You are designing the smallest of a delivery robot's parcel bins. It must take a parcel of 180 x 80 x 200 mm, up to 4 kg, and be easy to wipe clean.

It stands on a frame tube 20 mm wide, which runs under the middle of its floor along its shorter side and has two M5 threads 60 mm apart. From the tube's top, the deck's underside is at 220 mm, and a lid slides past at 233 mm. A raised frame round the deck's opening leaves 222 x 113 mm, with 18 mm corners. A rubber apron laps over the bin's rim and 3 mm down its inside; keep 3 mm free all round for it. The bin is lifted out through this opening to reach the electrics below.

Customers drop parcels in, winter and summer. We need 200 a year.

HDPE stays tough in frost and wipes clean. At 200 a year I mould it rotationally, which needs only a simple hollow mould and gives a box without seams.

The mouth is 216 x 107 mm outside, which leaves the 3 mm for the apron. The bin is 227 mm high, so its rim stands 7 mm above the deck's underside and 6 mm below the lid. With 3 mm walls the inside measures 210 x 101 mm at the top and 202 x 93 mm at the floor, 224 mm deep, or about 4.4 litres.

The sides taper by 1°, so the bin leaves its mould and is widest at the rim; whatever passes the opening there passes it everywhere. Corners of 15 mm and a 10 mm radius round the floor help the powder to flow and leave no dirt traps.

Two 5.5 mm holes in the floor, 60 mm apart, take the screws.

CAD program (build123d, mm):

```python
"""Small bin."""

import math
from build123d import *

TUBE = 20
MID_Z = 210
BIN_PITCH = 60
ROWS = {"small": (143, 280), "medium": (-78, 113), "large": (-400, -108)}  # rear and front edge of each opening in the robot's roof
DECK_Z = 460
BIN_WIDE, BIN_FLOOR, BIN_TOP, BIN_WALL, BIN_R, BIN_DRAFT = 216, MID_Z + 1.5 * TUBE, DECK_Z + 7, 3, 15, 1  # width, heights of floor and rim above the ground, wall, corner radius, draft in degrees


def pair(pitch):
    return [(-pitch / 2, 0), (pitch / 2, 0)]


def rod(d, z0, z1, places=((0, 0),), on=Plane.XY, mode=Mode.ADD):
    with Locations(*[on.location * Pos(x, y, (z0 + z1) / 2) for x, y in places]):
        Cylinder(d / 2, abs(z1 - z0), mode=mode)


def holes(d, z0, z1, places=((0, 0),), on=Plane.XY):
    rod(d, z0, z1, places, on, Mode.SUBTRACT)


BIN_Y = {row: (rear + 16, front - 14) for row, (rear, front) in ROWS.items()}


def bin_body(row, wall=0, more=0):
    high = BIN_TOP - BIN_FLOOR
    less = wall - more * math.tan(math.radians(BIN_DRAFT))
    with BuildPart() as p:
        with BuildSketch(Plane.XY.offset(high + more)):
            RectangleRounded(BIN_WIDE - 2 * less, BIN_Y[row][1] - BIN_Y[row][0] - 2 * less, BIN_R - less)
        extrude(amount=wall - high - more, taper=BIN_DRAFT)
        fillet(p.edges().group_by(Axis.Z)[0], 10 - wall)
    return p.part


row = "small"

with BuildPart() as p:
    add(bin_body(row))
    add(bin_body(row, BIN_WALL), mode=Mode.SUBTRACT)
    holes(5.5, 0, BIN_WALL, [(0, y) for y, _ in pair(BIN_PITCH)])

result = p.part
```
